- Upper of two hub plates that hold the arms of a small drone. Datum: the hub's centre.
- Up to five arms, 72° apart, one along -x. Each has two upright walls, 3 mm thick, centred 18.5 mm either side of its axis.
- Each wall starts at radius 50 and has a level slot from there to radius 63, which slides over this plate.
- Between the walls, a bulkhead's inner face stands at radius 78.
- A cable tie, 3.6 x 1.2 mm, loops round that bulkhead's top edge and must be anchored here on the axis.
- Two 5 mm pillars with M2 threads stand below, at (31, 5) and (-31, -5).
- The flight controller sits on top on four 15 mm square foam pads, 34 mm apart both ways.
- Full thrust pushes each arm inward with 44 N; hard landings pull the tie with 200 N.
- Damp grass; arms changed at the field. 50 a year.

The plate has to locate ten walls and let any arm slide out, so the joint is a cross-lap. Slots 3.1 mm wide run in from the edge to radius 63, where they end on the walls' own slots. Each slot end takes half of 44 N on the 2.2 x 2.2 mm left between the corner reliefs, about 4.5 MPa.

I rout it from 3 mm birch plywood. The corner reliefs go into the slots' flanks, which keeps most of each end face flat for the walls to seat on. The mouths flare by 0.5 mm a side, to find the walls at the field.

Five lobes end at radius 78, against the bulkheads. At 70 mm wide they leave 15 mm of wood outside each slot. A 5 mm hole at radius 61 on each axis passes the tie; 200 N shear the 14.5 mm of wood outside it at 2.3 MPa. Two 2.2 mm holes take the pillar screws. The middle stays plain for the foam pads.

The part in build123d (millimetres):

```python
"""Top plate."""

from build123d import *

PLY = 3  # the sheet as measured: every slot follows it
PLAY = 0.1  # a slot over its tab
SLOT = PLY + PLAY
RELIEF = 1.1  # radius that frees a tab's corner from the 2 mm cutter
LEAD_IN = 0.5  # flare at the mouth of a cross-lap
STATIONS = 5
ARM_ANGLES = (180, 36, -36)  # front, far rear, near rear
HUB_R, LOBE_W, LOBE_CORNER = 78, 70, 5
LAP_R = 63  # where the slots of plate and wall end on each other
TIE_R, TIE_HOLE = 61, 5
PILLARS = ((31, 5), (-31, -5))
M2_CLEAR = 2.2
ARM_W = 40
WALL_Y = (ARM_W - PLY) / 2


def reliefs(sketch):
    """Centres of the reliefs at the square inside corners: a T-bone in a slot for one sheet, else a dog-bone."""
    face, centres = sketch.face(), []
    lines = face.edges().filter_by(GeomType.LINE)
    for corner in (Vector(v) for v in face.vertices()):
        legs = [e @ (1 - end) - corner for e in lines for end in (0, 1) if (e @ end - corner).length < 1e-4]
        if len(legs) != 2:
            continue
        short, long = sorted(legs, key=lambda leg: leg.length)
        a, b = short.normalized(), long.normalized()
        if abs(a.dot(b)) < 0.01 and not face.is_inside(corner + (a + b) * 0.2):
            widths = [leg for leg in legs if abs(leg.length - SLOT) < 0.01]
            centres.append(corner + (a + b - widths[0].normalized()) if widths else corner + (a + b) * 0.7)
    return centres


def lap_slot(depth):
    """Half of a cross-lap: a flared slot from its mouth at the origin toward +x."""
    side = [(-1, SLOT / 2 + LEAD_IN), (0, SLOT / 2 + LEAD_IN), (2 * LEAD_IN, SLOT / 2), (depth, SLOT / 2)]
    return Face(Wire.make_polygon([*((x, -y) for x, y in side), *side[::-1]]))


def hub_outline():
    with BuildSketch() as outline:
        with PolarLocations(HUB_R / 2, STATIONS, ARM_ANGLES[0]):
            Rectangle(HUB_R, LOBE_W)
        fillet(outline.vertices(), LOBE_CORNER)
        with PolarLocations(HUB_R, STATIONS, ARM_ANGLES[0]):
            with Locations(*[Location((0, y), 180) for y in (-WALL_Y, WALL_Y)]):
                add(lap_slot(HUB_R - LAP_R), mode=Mode.SUBTRACT)
        with Locations(*PILLARS):
            Circle(M2_CLEAR / 2, mode=Mode.SUBTRACT)
        with PolarLocations(TIE_R, STATIONS, ARM_ANGLES[0]):
            Circle(TIE_HOLE / 2, mode=Mode.SUBTRACT)
    return outline.sketch


outline = hub_outline()
with BuildPart() as plate:
    with BuildSketch() as sketch:
        add(outline)
        with Locations(*reliefs(sketch)):
            Circle(RELIEF, mode=Mode.SUBTRACT)
    extrude(amount=PLY)

result = plate.part
```
